This wall closes the left end of a storage heater's hot core. It holds the end insulation upright, supports the deck's end and ties front cover, back and wall fixing together.

Heights are from the base's upper face; sideways sizes are from the insulation's outer face.

- Insulation has to be held to a height of 631 mm; the core behind it reaches 675 °C.
- The deck's end has a skirt from 106.5 to 124.5 mm up, flush with the insulation's outer face. It brings about 200 N.
- Back panel and front cover are 230 mm apart. The back has 5 mm holes 166.5 and 556.5 mm up, the cover 166.5 and 611.5 mm up, all 11 mm outboard.
- The outer case is 28 mm outboard.
- The wall fixing can pull the upper back hole with about 140 N.
- 20,000 a year.

The piece is a tall, lightly loaded wall that must offer screw lines front and rear. I fold it from one blank of 1.5 mm galvanised DX51D. The thickness lets 4.2 mm tapping screws hold directly in 3.2 mm pilot holes, so no nuts are needed behind closed panels.

The web is 631.5 mm high and 230 mm deep, as high as the insulation has to be held. Front and rear edges turn outward 20 mm, which puts the screw line 11 mm out near the middle of each flange and still leaves 8 mm to the outer case. These flanges also stiffen the web against bowing. They begin 132.5 mm up.

At the bottom an 18 mm flange turns inward and is spot welded to the base. The web lies flat on the deck's skirt and is welded there too, so the deck's end load goes straight down the sheet.

CAD program (CadQuery, mm):

```python
"""Left partition.

The origin is on the room's floor, under the middle of the heater's front face; x runs to the right, y to the back, z up.
The base's upper face is at z = 13.5, the insulation's outer face at x = -554; outboard is -x.
"""

import cadquery as cq

DEPTH = 255
SKIN, FRAME = 0.8, 1.5  # sheet of case and chassis; each is bent round its own thickness
FRAME_RELIEF = 3 * FRAME
RETURN, LAP = 20, 18  # flanges of case and chassis
REAR_Y = DEPTH - 2 * SKIN  # inner face of the back panel
PANEL_Z = 146
BRICK_L, BRICK_W, BRICK_H, COLUMNS, ROWS = 180, 166, 70, 5, 6
BASE_BOARD = 45
SIDE_BOARD = 40
PANEL_BOARD = 30
END_GAP, FACE_GAP, TOP_GAP = 7, 2, 12  # the hot stack grows by 7, 1.3 and 3.5, and a brick may be 1 over size
CORE_L, LINING_W, CORE_H = COLUMNS * BRICK_L + 2 * (SIDE_BOARD + END_GAP), BRICK_W + 2 * FACE_GAP, ROWS * BRICK_H + TOP_GAP
CORE_X, CORE_Y = -57, REAR_Y - PANEL_BOARD - LINING_W / 2
LEFT_X, FRONT_Y = CORE_X - CORE_L / 2, CORE_Y - LINING_W / 2 - PANEL_BOARD
FOOT_H = 12
DECK_Z = 138
FLOOR_Z = FOOT_H + FRAME
BRICK_Z = DECK_Z + BASE_BOARD
CORE_TOP = BRICK_Z + CORE_H + PANEL_BOARD
SPACER_ZS = (180, 570)
POST_X = LEFT_X - 11  # screw line on the partition's flanges
PILOT = 3.2
SPACER_SCREWS = [(POST_X, z) for z in SPACER_ZS]
COVER_SCREWS = [(POST_X, z) for z in (180, 625)]


def block(x0, x1, y0, y1, z0, z1):
    return cq.Workplane("XY").box(x1 - x0, y1 - y0, z1 - z0, centered=False).translate((x0, y0, z0))


def partition():
    web = LEFT_X - FRAME
    y0, y1 = FRONT_Y + FRAME_RELIEF, REAR_Y - FRAME_RELIEF

    # upright channel with the front and rear flanges
    channel = (
        block(LEFT_X - RETURN, LEFT_X, FRONT_Y, REAR_Y, PANEL_Z, CORE_TOP)
        .edges("|Z and >X").fillet(2 * FRAME)
        .cut(
            block(LEFT_X - RETURN, web, FRONT_Y + FRAME, REAR_Y - FRAME, PANEL_Z, CORE_TOP)
            .edges("|Z and >X").fillet(FRAME)
        )
    )

    # foot flange on the base
    foot = (
        block(web, LEFT_X + LAP, y0, y1, FLOOR_Z, FLOOR_Z + LAP)
        .edges("|Y and <X and <Z").fillet(2 * FRAME)
        .cut(
            block(LEFT_X, LEFT_X + LAP, y0, y1, FLOOR_Z + FRAME, FLOOR_Z + LAP)
            .edges("|Y and <X and <Z").fillet(FRAME)
        )
    )

    wall = block(web, LEFT_X, y0, y1, FLOOR_Z + FRAME_RELIEF, CORE_TOP).union(channel).union(foot)

    # screw holes in the rear and front flanges
    rear_holes = (
        cq.Workplane("XZ", origin=(0, REAR_Y, 0))
        .pushPoints(SPACER_SCREWS).circle(PILOT / 2).extrude(2 * FRAME)
    )
    front_holes = (
        cq.Workplane("XZ", origin=(0, FRONT_Y, 0))
        .pushPoints(COVER_SCREWS).circle(PILOT / 2).extrude(-2 * FRAME)
    )
    return wall.cut(rear_holes).cut(front_holes)


result = partition()
```
